- Joins an underground cable to a contact probe at a right angle, inside a rubber plug.
- Datum: probe axis X and cable axis Z cross at 0; the cable comes from −Z.
- Conductor: 50 mm² stranded copper, 9 mm across, crimped on site. The cable's insulation starts at z = −73.5.
- Probe: 3/8-16 UNC thread, with a 12.7 mm shoulder seating at x = −5.25 and a 7.5 mm pilot reaching x = 9. Tightened to 13 N m, or about 7 kN.
- The rubber body is pushed over the lug afterwards. Its bore is 16 mm and must not be scraped. Its chamber, 15 mm across with a roof at z = 8, must touch the head.
- 200 A continuous; 3.5 kA for 3 s, which needs 42 mm² of copper.
- 50,000 a year.

Current asks for pure copper, and the 16 mm bore limits the diameter. At 15.5 mm the lug passes the bore freely, yet fills the 15 mm chamber. A short taper at the top leads it in.

The head has two flats 10.5 mm apart, one of them the probe's seat. A countersunk thread runs through. About 43 mm² of the shoulder bears on the flat, so 7 kN gives some 165 MPa. Annealed copper would sink under that, so the head stays half-hard.

The barrel has the opposite need and is annealed for crimping. Its 10 mm bore takes the strands easily and leaves 110 mm² of wall. Three hexagon crimps, 12.5 mm across flats and 12.5 mm long, press the strands solid; each is a quarter turn on from the last. The wall keeps 92 mm² there.

The round shape is turned and bored from drawn bar, then milled, tapped and tinned.

The model, in build123d:

```python
"""Lug."""

from math import radians, tan
from build123d import *

LUG_D = 15.5
LUG_BORE, LUG_FLATS = 10, 10.5
LUG_TOP_Z, LUG_FLAT_Z, LUG_END_Z, LUG_SLOPE = 8, -9.5, -67, 30
LUG_FLOOR_Z, LUG_LEAD, COUNTERSINK = -14, 1, 10  # lead-ins for the rubber bore and for the probe
CRIMP_Z, CRIMP_LENGTH, CRIMP_PITCH, CRIMPS = -17, 12.5, 18, 3
CRIMP_FLATS, CRIMP_CORE = 12.5, 7.4  # the die closes barrel and strands by 15 % of their metal
EDGE, DRILL_POINT = 0.5, 0.18  # a 140 degree point is 0.18 diameters long
SHOULDER_X = -LUG_FLATS / 2
THREAD_D = 25.4 * 3 / 8


def outline(*corners):
    """A face in the plane of symmetry through corners (x, z); a third number rounds that corner."""
    with BuildSketch(Plane.XZ) as face:
        Polygon(*[corner[:2] for corner in corners], align=None)
        for x, z, radius in (corner for corner in corners if len(corner) == 3):
            fillet(face.vertices().sort_by_distance((x, z, 0))[0], radius)
    return face.sketch


def lug_blank(end_z=LUG_END_Z):
    """The lug without its crimps, at its crimped length.

    Crimping lengthens the barrel by about 6 mm, so the blank is turned that much shorter, to z = -61.
    """
    r, bore_r, flat = LUG_D / 2, LUG_BORE / 2, LUG_FLATS / 2
    slope = tan(radians(LUG_SLOPE))
    run_out_z = LUG_FLAT_Z - (LUG_D - flat) / slope
    with BuildPart() as lug:
        revolve(outline((0, LUG_TOP_Z), (r - LUG_LEAD, LUG_TOP_Z), (r, LUG_TOP_Z - LUG_LEAD / slope),
                        (r, end_z + EDGE), (r - EDGE, end_z), (bore_r, end_z),
                        (bore_r, LUG_FLOOR_Z), (0, LUG_FLOOR_Z + DRILL_POINT * LUG_BORE)), Axis.Z)
        for side in (1, -1):
            extrude(outline((side * flat, LUG_TOP_Z), (side * flat, LUG_FLAT_Z), (side * LUG_D, run_out_z),
                            (side * LUG_D, LUG_TOP_Z)), r, both=True, mode=Mode.SUBTRACT)
        with Locations(Pos(X=SHOULDER_X) * Rot(Y=-90)):
            CounterSinkHole(THREAD_D / 2, COUNTERSINK / 2, counter_sink_angle=90)
    return lug.part


def crimp_planes():
    return [Plane.XY.offset(CRIMP_Z - n * CRIMP_PITCH).rotated((0, 0, 90 * (n + 1))) for n in range(CRIMPS)]


def crimp_necks():
    """Where the barrel closes in and presses the strands solid."""
    with BuildPart() as necks:
        with BuildSketch(*crimp_planes()):
            Circle(LUG_BORE / 2)
            Circle(CRIMP_CORE / 2, mode=Mode.SUBTRACT)
        extrude(amount=-CRIMP_LENGTH)
    return necks.part


with BuildPart() as lug:
    add(lug_blank())
    with BuildSketch(*crimp_planes()):  # hexagon crimps, each a quarter turn on from the last
        Circle(LUG_D)
        RegularPolygon(CRIMP_FLATS / 2, 6, major_radius=False, mode=Mode.SUBTRACT)
    extrude(amount=-CRIMP_LENGTH, mode=Mode.SUBTRACT)
    add(crimp_necks())

result = lug.part
```
